- The lowest ring of a profiling probe's flooded sensor bay. The probe stands on it on deck, and water enters through it.
- Datum: the joint face with the ring above; depths count downward.
- Ring above: 130 mm outside, 92 mm bore, with a recess 120.3 mm across and 4.3 mm deep for centring.
- Three M5 rods at radius 53 mm, at 90, 210 and 330°, hold the stack and end 52 mm down.
- On each rod, below this part: three shared trim discs (92 x 121 x 2 mm), a 12 mm spring, a washer and a nut, 25 mm in all. Each spring presses with 80 N.
- Sensor tips hang inside radius 38 mm, down to 50 mm.
- Rod ends and sensors must not touch the deck under a 6 kg probe.
- Seawater; the probe must stay slightly buoyant. Build rate 60 a year.

Buoyancy decides the material: HDPE is lighter than seawater and does not corrode. The ring is turned from hollow bar, which saves the core, though more than half of the bar still goes to chips, and the three 5.5 mm rod holes are drilled in a jig.

It is 60 mm high below the joint. The rods end 52 mm down and the sensors 50, so both stay 8 to 10 mm off the deck.

The upper 20 mm is a thick web with a 92 mm bore, matching the ring above and clearing the sensors by 8 mm. It takes the three springs' 240 N. Below it a recess 122 mm across and 40 mm deep hides trim discs, springs and nuts behind a 4 mm skirt, where a line that passes outside cannot catch on them.

A register 4 mm high and 120 mm across rises into the recess above with 0.15 mm of play all round, so the rings line up without the rods' help. The foot's outer edge has a 2 mm chamfer.

CAD program (FreeCAD, mm):

```python
"""Foot ring. Its foot lies on z = 0 and the joint face, the brief's datum, on z = 60; z points up."""

import math

import FreeCAD as App
import Part
from FreeCAD import Vector

CLEAR = {2.5: 2.9, 3: 3.4, 4: 4.5, 5: 5.5, 6: 6.6, 8: 8.4, 10: 10.2, 12: 12.2, 16: 16.25, 20: 20.5}
PROBE_R = 65
FOOT_RING_H = 60
RING_BORE_R, REGISTER_R, REGISTER_H, SEAM = 46, 60, 4, 0.8
TIE_R = 53
TIE_ANGLES = (90, 210, 330)
FOOT_RECESS_R, FOOT_RECESS_H, FOOT_EDGE = 61, 40, 2


def polar(radius, angle, z=0.0):
    a = math.radians(angle)
    return Vector(radius * math.cos(a), radius * math.sin(a), z)


def section(*points):
    """Half a section for a revolve about z, through points (r, z)."""
    corners = [Vector(r, 0, z) for r, z in points]
    return Part.Face(Part.makePolygon(corners + corners[:1]))


def stack_ring(height, *foot):
    """A ring of the flooded sensor bay: a register on top, and a recess below unless foot gives another outline."""
    foot = foot or ((RING_BORE_R, REGISTER_H + 0.3), (REGISTER_R + 0.15, REGISTER_H + 0.3), (REGISTER_R + 0.15, 0), (PROBE_R - SEAM, 0), (PROBE_R, SEAM))
    half = section(*foot, (PROBE_R, height - SEAM), (PROBE_R - SEAM, height), (REGISTER_R, height), (REGISTER_R, height + REGISTER_H - 0.6), (REGISTER_R - 0.6, height + REGISTER_H), (RING_BORE_R, height + REGISTER_H))
    ring = half.revolve(Vector(0, 0, 0), Vector(0, 0, 1), 360)
    holes = [Part.makeCylinder(CLEAR[5] / 2, height + REGISTER_H + 2, polar(TIE_R, angle, -1)) for angle in TIE_ANGLES]
    return ring.cut(holes)


result = stack_ring(FOOT_RING_H, (RING_BORE_R, FOOT_RECESS_H), (FOOT_RECESS_R, FOOT_RECESS_H), (FOOT_RECESS_R, 0), (PROBE_R - FOOT_EDGE, 0), (PROBE_R, FOOT_EDGE))
Part.show(result)
```
